When an effusion cell's valve shuts, its drive pulls through a spring, so that the seating force builds up gently; a small housing holds that spring and moves with the valve. A 4 mm shaft enters from behind and ends in a head 9 mm across and 2 mm thick. The spring, 8.9 mm outside and 11 mm long as fitted, sits between the head and the housing's rear end and pushes with 15 N, rising to 24 N as the head draws back 1.5 mm. The front is closed by a stem with an M10 × 0.75 plug, 5 mm long under a 12 mm collar, and the head rests against that plug. Wire connectors nearby leave a 22 mm circle free about the axis. Conditions are ultra-high vacuum and about 400 °C. The housing is tightened with a 2 mm pin from below. We need 40 a year.

The housing has to keep spring and head in line and pass a pull of only 24 N, so it can be thin. I turn it from stainless 304L bar, drill it flat and tap it.

The length is the sum of what it holds: a 1 mm floor, 11 mm of spring, 2 mm of head and 5 mm of plug make 19 mm. The 9.3 mm bore guides the spring with 0.2 mm a side and the head with 0.15 mm. The floor's 4.3 mm hole passes the shaft but stops the spring. At 24 N the shear round the floor is 24 / (π × 9.3 × 1), or 0.8 MPa.

The M10 × 0.75 thread runs 1 mm deeper than the plug, and its run-out 1.5 mm deeper, so the stem's collar seats before the thread ends. An outside of 12 mm matches that collar and leaves 1 mm of wall at the thread. A 2 mm hole through the side takes the tightening pin.

The part in build123d (millimetres):

```python
"""Spring cup. Its rear end is z = 0, its front faces +Z, and its underside faces -Y."""

from math import radians, tan
from build123d import *

EDGE = 0.5  # broken edges
COUPLING_D = 12
COUPLING_L = 19
STEM_D = 6
COUPLING_BORE, COUPLING_HOLE, COUPLING_LIP = 9.3, 4.3, 1
PLUG_D, PLUG_PITCH, PLUG_L = 10, 0.75, 5
TOMMY_D, TOMMY_Z, TOMMY_DEPTH = 2, 3, 3.5  # cup and stem are tightened by holes in their undersides
CUT = Mode.SUBTRACT


def radial(angle, r, z):
    """A place on a round wall, its z pointing outward."""
    return Rot(0, 0, angle) * Pos(r, 0, z) * Rot(0, 90, 0)


CUP_TOMMY, STEM_TOMMY = (radial(270, d / 2, TOMMY_Z) for d in (COUPLING_D, STEM_D))


def section(*corners):
    """The half section of a round piece, from (diameter, z) corners."""
    return Face(Wire.make_polygon([(d / 2, 0, z) for d, z in corners]))


def point(d):
    """The length of a 118 degree drill point."""
    return d / 2 / tan(radians(59))


def drilled(d, depth):
    return Solid.revolve(section((0, 0), (d, 0), (d, -depth), (0, -depth - point(d))), 360, Axis.Z)


thread_end = COUPLING_L - PLUG_L - 2 * PLUG_PITCH
with BuildPart() as cup:
    revolve(section((COUPLING_HOLE, 0), (COUPLING_D - 2 * EDGE, 0), (COUPLING_D, EDGE), (COUPLING_D, COUPLING_L), (PLUG_D, COUPLING_L),
                    (PLUG_D, thread_end), (COUPLING_BORE, thread_end), (COUPLING_BORE, COUPLING_LIP), (COUPLING_HOLE, COUPLING_LIP)), Axis.Z)
    with Locations(CUP_TOMMY):
        add(drilled(TOMMY_D, TOMMY_DEPTH), mode=CUT)

result = cup.part
```
